Please design the body that holds a worm to its wheel in the robot's forearm. Datum is the worm's middle. The worm is 26.4 mm across and runs in two 12 × 28 × 8 bearings, whose inner faces lie 19 mm either side. The wheel's axis crosses at a right angle, 36.3 mm from the worm's; the wheel is 55.8 mm across its tips. The motor's mounting plate sits at 57 mm.

The two forearm shells have inner faces 48 mm apart and 3 mm thick, and the body is fixed to both. Away from the wheel there is a wall 18.2 mm from the worm's axis, and another 34.5 mm behind its middle. At peak the worm pushes 4.0 kN along its axis and 1.5 kN away from the wheel. Worm and bearings must come out from the motor end. 120 a year.

Worm accuracy depends on the two bearing seats being in line. I give them one 28 mm bore, 84 mm deep, made from the motor end in one set-up. The 26.4 mm worm passes through it with its bearings on. At the far end a 4 mm floor with a 21 mm hole holds the outer ring. The 4.0 kN shears it over π × 28 × 4 = 352 mm², or 11 MPa.

The block is 88 × 48 × 36 mm, milled from 6061. It fills the 48 mm between the shells, so M4 screws from both sides tie them together through it. The height leaves 4 mm of metal over the bore and 0.2 mm to the wall. A round cut of 29.6 mm radius about the wheel's axis opens the worm to the wheel, with 1.7 mm over the tips. The motor plate takes four M4 threads in the end face.

The part in CadQuery (millimetres):

```python
"""Forearm carrier."""

from math import asin, cos

import cadquery as cq

m, teeth, worm_d = 2, 25, 22.4
span, width, height, plate = 19, 48, 36, 57
screws = (-26, 36)
d, w = 28, 8  # bearing 7001
PITCH = {4: 0.7}
LEAD_IN = 0.5


def tap(body, plane, points, m, depth):
    """Blind tapped holes, drilled three pitches deeper."""
    return (
        body.copyWorkplane(cq.Workplane(plane))
        .pushPoints(points)
        .cboreHole(m - PITCH[m], m, depth, depth + 3 * PITCH[m])
    )


lead_angle = asin(m / worm_d)
worm_centres = (teeth * m / cos(lead_angle) + worm_d) / 2
end = -span - w

body = (
    cq.Workplane("XY", origin=(0, 0, end - 4))
    .box(height, width, plate - end + 4, centered=(True, True, False))
    .edges("|Y").edges("<X and <Z").fillet(5)
    .edges("|Y").edges(">X and <Z").fillet(3)
)

# bearing bore with its lead-in
body = (
    body.copyWorkplane(cq.Workplane("XY", origin=(0, 0, plate)))
    .cboreHole(d - 7, d, plate - end)
    .faces(">Z").edges("%CIRCLE").chamfer(LEAD_IN)
)

# room for the wheel
wheel = (
    cq.Workplane("XZ")
    .center(worm_centres, 0)
    .circle(worm_centres - worm_d / 2 + m + 2.5)
    .extrude(width, both=True)
)
body = body.cut(wheel)

# carrier screws
for side in (-1, 1):
    plane = cq.Plane(origin=(0, side * width / 2, 0), xDir=(0, 0, 1), normal=(0, side, 0))
    points = [(z, x) for x in (4 - height / 2, height / 2 - 4) for z in screws]
    body = tap(body, plane, points, 4, 8.5)

# plate screws
dx, dy = height / 2 - 4, width / 2 - 4.5
points = [(x, y) for x in (-dx, dx) for y in (-dy, dy)]
body = tap(body, cq.Plane.named("XY", origin=(0, 0, plate)), points, 4, 8.5)

result = body
```
